A small motor sits in a plastic case, and this part shuts the case behind it. The motor drives one wheel of a pupils' robot car.

Sizes in mm from the centre of the case's open end:
- Case: 41.6 x 22.6 outside, 38.6 x 19.6 inside, with a screw column in each corner.
- Four 2.2 mm screws, 36 x 16 apart, pass through this part and clamp the whole gearbox.
- Motor: 20 diameter with flats 15 apart, centred at x = 8. Its back is level with the case's end and must be held there. A boss, 10 across, stands out 2 further.
- Two lead cores, 1.5 thick, rise from soldered joints at x = 3.2 and x = 9.6, both at y = 8.3. A tug on them must not reach the solder.
- The motor gets warm; indoor use.
- Volume: 40,000 a year.

The motor's back is level with the case, so a flat plate shuts it in. A plain one would only touch the motor, and a motor that is 0.2 mm short could slide by 0.2 mm. So the plate's inner face has two pips, 2 mm across and 0.3 mm high, at x = 0.5 and x = 15.5 on the centre line. The plate bends slightly over them, by 0.1 mm even with the short motor, and the screws that close the gearbox also clamp the motor. The plate is ABS, injection moulded, 1.5 mm thick, with the case's outline.

A 10.2 mm hole lets the motor's boss through. A spigot 1 mm high fits inside the case wall with 0.1 mm of room. It is cut away at the screw columns and round the motor, where only two short lugs remain.

For the lead I cut two slots in from the long edge, each 1.3 mm wide for a 1.5 mm core. A core that is already soldered can be pushed in sideways, and the slot then keeps it in place. It does not take a pupil's tug, which can easily be 20 N: each side of the slot bears on about 0.75 x 1.5 = 1.1 mm² of soft insulation at some 2 MPa, so with a friction of 0.5 the two sides hold only about 2 N. So the plate has two holes for a 2.5 mm cable tie that binds both cores to its outer face: 3 mm along x by 1.5 mm, at x = -13 and y = ±2.5, clear of the motor. There the tie's head also leaves room for the steering servo's screw, which is later driven past the plate at x = -5. Pulled to 30 N, the tie presses the cores on the plate with 2 x 30 = 60 N, and friction on the plate and under the strap holds 2 x 0.5 x 60 = 60 N. It is threaded before the plate goes on, and pulled tight afterwards. The lead comes from the other side, so I ask its designer for 60 mm more of it, to reach the tie and turn back. The screw holes are 2.4 mm, so the screws bite only in the part beyond.

The model, in build123d:

```python
"""Gearbox lid. z = 0 is the case's open end: the case lies above it, the plate below."""

import math
from build123d import *

PITCH = 10
CASE_L, CASE_W, CASE_R, WALL = 41, 22, 2.5, 1.5
LID_Z = -28.5
FLOOR_Z = -2
CASE_SCREWS = (36, 16)
SCREW_BORE = 2.4
MODULE = 0.5
PINION_Z = 10
WHEEL_Z = 28
CENTRES = MODULE * (PINION_Z + WHEEL_Z) / 2
OUTPUT_X = -11
CAN_X = OUTPUT_X + 2 * CENTRES
CAN_D = 20
TAG_PITCH = 3.2
LEAD_Y = 8.3
LEAD_GRIP = 1.3
LEAD_X = (-1.5 * TAG_PITCH, TAG_PITCH / 2)  # the lead's two cores, from the motor's centre
DRAFT = 0.7


def row(count, pitch=PITCH):
    return [(k - (count - 1) / 2) * pitch for k in range(count)]


def corners(length, width):
    return [(x, y) for x in row(2, length) for y in row(2, width)]


def lean(height):
    """How far a drafted wall leans over this height."""
    return height * math.tan(math.radians(DRAFT))


FLARE = lean(FLOOR_Z - LID_Z)  # the body widens toward its lid


def case_section(inset):
    return CASE_L - 2 * inset, CASE_W - 2 * inset, max(CASE_R - inset, 0.6)


with BuildPart() as lid:
    with BuildSketch():
        RectangleRounded(*case_section(-FLARE))
    extrude(amount=-WALL)
    with BuildSketch():
        RectangleRounded(*case_section(WALL - FLARE + 0.1))
        RectangleRounded(*case_section(WALL - FLARE + 1.1), mode=Mode.SUBTRACT)
        with Locations(corners(*CASE_SCREWS)):
            Rectangle(7, 7, mode=Mode.SUBTRACT)
        with Locations((CAN_X + 3, 0)):
            Rectangle(CAN_D + 4, CASE_W, mode=Mode.SUBTRACT)
        with Locations([(CAN_X + 5, y) for y in row(2, CASE_W - 2 * (WALL - FLARE + 0.6))]):
            Rectangle(3, 1)
    extrude(amount=1)  # spigot
    with BuildSketch():
        with Locations([(CAN_X + x, 0) for x in row(2, 15)]):
            Circle(1)
    extrude(amount=0.3)  # pips that clamp the motor
    with BuildSketch():
        with Locations((CAN_X, 0)):
            Circle(5.1)
        with Locations([(CAN_X + x, CASE_W / 2 + FLARE) for x in LEAD_X]):
            SlotCenterToCenter(2 * (CASE_W / 2 + FLARE - LEAD_Y), LEAD_GRIP, rotation=90)  # each core of the lead is pushed in from the edge
        with Locations(corners(*CASE_SCREWS)):
            Circle(SCREW_BORE / 2)
        with Locations([(-13, y) for y in row(2, 5)]):
            Rectangle(3, 1.5)  # holes for the cable tie that takes a tug on the lead
    extrude(amount=-WALL, mode=Mode.SUBTRACT)

result = lid.part
```
